The rotor core of a servo motor is 64 mm long and carries two rows of eight arc magnets. The magnets have a 25 mm inside radius, span 42° each and are 1 mm thick at their edges; the rear row must sit 7.5° round from the front row to reduce cogging. The core is built from 128 sheets, which comes to 5.1 million a year.

It presses onto a knurled 20 mm shaft seat with one keyway, 3.98 mm wide and 1.3 mm deep. Peak torque is 10 N m. The magnets are bonded on by hand or jig and need something to set their spacing.

One die should serve both rows. The sheet therefore has its magnet pattern 3.75° off the symmetrical place relative to its key tab; half the sheets go on turned over, and the two rows end up 7.5° apart.

M400-50A strip, 0.5 mm thick so that 128 sheets make 64 mm, is stamped in a compound die that cuts bore, tab and rim in one stroke, so they run true to each other. Eight ribs on the 50 mm rim space the magnets. They are 1.2 mm wide in gaps of 1.3 mm, and 0.8 mm high, below the magnets' 1 mm edges.

The tab is 3.94 mm wide and reaches 1.15 mm into the keyway, clear of its floor. Even if the press fit gave nothing, 10 N m would put about 8 N on each of 128 tabs. The web between bore and rim stays solid, as it carries the flux from pole to pole.

The part in build123d (millimetres):

```python
"""Rotor lamination. Low ribs on the rim space the magnets. The poles lie half the skew off the tab, so a pack that is turned over gives the second row."""

from build123d import *

SHEET = 0.5
POLES, ROW_SKEW, CORE_D, KEY_RIB = 8, 7.5, 50, (1.2, 0.8)
CORE_TAB = (3.94, 1.15)
CORE_SEAT_D = 20

tab_w, tab_h = CORE_TAB
with BuildPart() as sheet:
    with BuildSketch():
        Circle(CORE_D / 2)
        with PolarLocations(CORE_D / 2, POLES, 180 / POLES + ROW_SKEW / 2):
            RectangleRounded(2 * KEY_RIB[1], KEY_RIB[0], 0.3)
        Circle(CORE_SEAT_D / 2, mode=Mode.SUBTRACT)
        with Locations((CORE_SEAT_D / 2, 0)):
            RectangleRounded(2 * tab_h, tab_w, 0.3)
    extrude(amount=SHEET)

result = sheet.part
```
